- Carries a glass code disc on an encoder's spindle; any wobble becomes a position error.
- Datum: the end face of the last bearing's inner ring, against which it sits.
- Spindle: stainless steel, 8.006 h6, ends at 4.9.
- Disc: 33 outside, 12 bore, 1 thick, front face at 3.3. It is glued, after being pushed true to its tracks under a microscope.
- A fixed lip surrounds the spindle up to 1.2, bore 13.5. A light source stands outside radius 12, and a circuit board lies at 5.7.
- 20 to 105 °C, 3,000 r/min.
- 30,000 a year.

The disc's seat has to run square to the bore, so bore, seat and pilot are turned in one chucking, from 6061 bar, which cuts cleanly and adds little inertia.

The bore is 7.98 H6, between 0.008 and 0.026 tight on the spindle. Aluminium grows more than stainless steel: 6.5 × 10⁻⁶ × 8 × 85 = 0.004 by 105 °C, so even the loosest pair stays tight.

The front is a 10.4 boss that touches only the inner ring and passes inside the fixed lip. It widens to a 20 mm seat, 1.5 thick, which starts 0.6 above the lip and stays inside the light source. The pilot is 11.8 in the disc's 12 bore, which gives 0.1 each way for centring before the glue is cured.

The part in build123d (millimetres):

```python
"""Disc hub."""

import math
from build123d import *

SMALL_BEARING, SMALL_BEARING_AT = (8, 16, 5), 5.7  # 688
SPACER_L = 2
HUB_AT = SMALL_BEARING_AT + 2 * SMALL_BEARING[2] + SPACER_L
ABUT_D = 10.4
HUB_BORE = 7.98
DISC_BORE = 12
DISC_T = 1
DISC_AT = HUB_AT + 3.3
HUB_D = 20
HUB_T = 1.5
DISC_PLAY = 0.2  # on its pilot: the disc is pushed true to its tracks under a microscope before the glue is cured
SPINDLE_END = DISC_AT + DISC_T + 0.6


def outline(points):
    """A face through corners (x, y), or (x, y, radius) where the corner is rounded."""
    with BuildSketch() as flat:
        turning = sum(a[0] * b[1] - a[1] * b[0] for a, b in zip(points, [*points[1:], points[0]]))
        Polygon(*[p[:2] for p in (points if turning > 0 else points[::-1])], align=None)
        for radius in sorted({p[2] for p in points if len(p) > 2}):
            spots = [p for p in points if p[2:] == (radius,)]
            fillet([v for v in flat.vertices() if any(math.dist((v.X, v.Y), p[:2]) < 1e-6 for p in spots)], radius)
    return flat.sketch


def section(points):
    """Half a section through the axis, from corners (radius, z)."""
    return Plane.XZ * outline(points)


HUB_L, HUB_SEAT, HUB_PILOT_R = SPINDLE_END - HUB_AT, DISC_AT - HUB_AT, (DISC_BORE - DISC_PLAY) / 2
HUB_BACK = [(HUB_PILOT_R - 0.3, HUB_L), (HUB_PILOT_R, HUB_L - 0.3), (HUB_PILOT_R, HUB_SEAT), (HUB_D / 2, HUB_SEAT), (HUB_D / 2, HUB_SEAT - HUB_T)]

bore = HUB_BORE / 2
with BuildPart() as hub:
    revolve(section([(bore + 0.3, 0), (bore, 0.3), (bore, HUB_L), *HUB_BACK, (ABUT_D / 2, HUB_SEAT - HUB_T), (ABUT_D / 2, 0)]), Axis.Z)

result = hub.part
```
